- Job: hold the two plates of a drone's hub apart at the middle of four of its six sides, where no arm fitting supports them.
- Plates: 2 mm thick, inner faces 40 mm apart and parallel.
- Each plate has a 3.4 mm hole for an M3 button-head screw at every post. The screws are 8 mm long under the head and come in from outside.
- The hole centres lie 12 mm inside the plates' edge.
- Load: screw tension and vibration from rotors at up to 5,600 rpm. The arms' bending goes through other fittings.
- Splashes of pesticide and fertiliser can reach the hub.
- 1,200 a year.

The length is the one size that matters: 40 mm between square ends, so that the plates stay flat when the screws are tightened. A round post turned from 6061 bar gives both ends and both threads on one machine.

An 8 mm screw loses 2 mm in the plate and reaches 6 mm into the post. I tap M3 8 mm deep over a 10 mm pilot, so the screw never bottoms. That leaves 20 mm of solid metal in the middle.

At 7 mm diameter there are 2 mm of wall round the thread, and the post stays 8.5 mm clear of the plate's edge. The ends have 0.3 mm chamfers, so no burr holds a plate off its seat. Anodising protects the outside from fertiliser, with the threads masked.

The model, in FreeCAD:

```python
"""Hub post."""

import FreeCAD as App
import Part
from FreeCAD import Vector

PITCH = {3: 0.5, 4: 0.7, 5: 0.8}
HUB_GAP = 40
POST_D = 7
POST_THREAD, POST_PILOT = 8, 10


def drill(shape, start, way, d, depth):
    return shape.cut(Part.makeCylinder(d / 2, depth, start, way))


def tap(shape, start, way, d, thread, pilot):
    shape = drill(shape, start, way, d, thread)
    return drill(shape, start, way, d - PITCH[d], pilot)


def half_section(outside):
    """Half the section of a turned piece; the list holds (diameter, z) from the top down."""
    points = [Vector(d / 2, 0, z) for d, z in outside]
    points += [Vector(0, 0, outside[-1][1]), Vector(0, 0, outside[0][1])]
    return Part.Face(Part.makePolygon(points + points[:1]))


Z = Vector(0, 0, 1)
POST_OUTSIDE = [(POST_D - 0.6, HUB_GAP), (POST_D, HUB_GAP - 0.3), (POST_D, 0.3), (POST_D - 0.6, 0)]


def make_hub_post():
    post = half_section(POST_OUTSIDE).revolve(Vector(0, 0, 0), Z, 360)
    post = tap(post, Vector(0, 0, 0), Z, 3, POST_THREAD, POST_PILOT)
    post = tap(post, Vector(0, 0, HUB_GAP), -Z, 3, POST_THREAD, POST_PILOT)
    return post


result = make_hub_post()
Part.show(result)
```
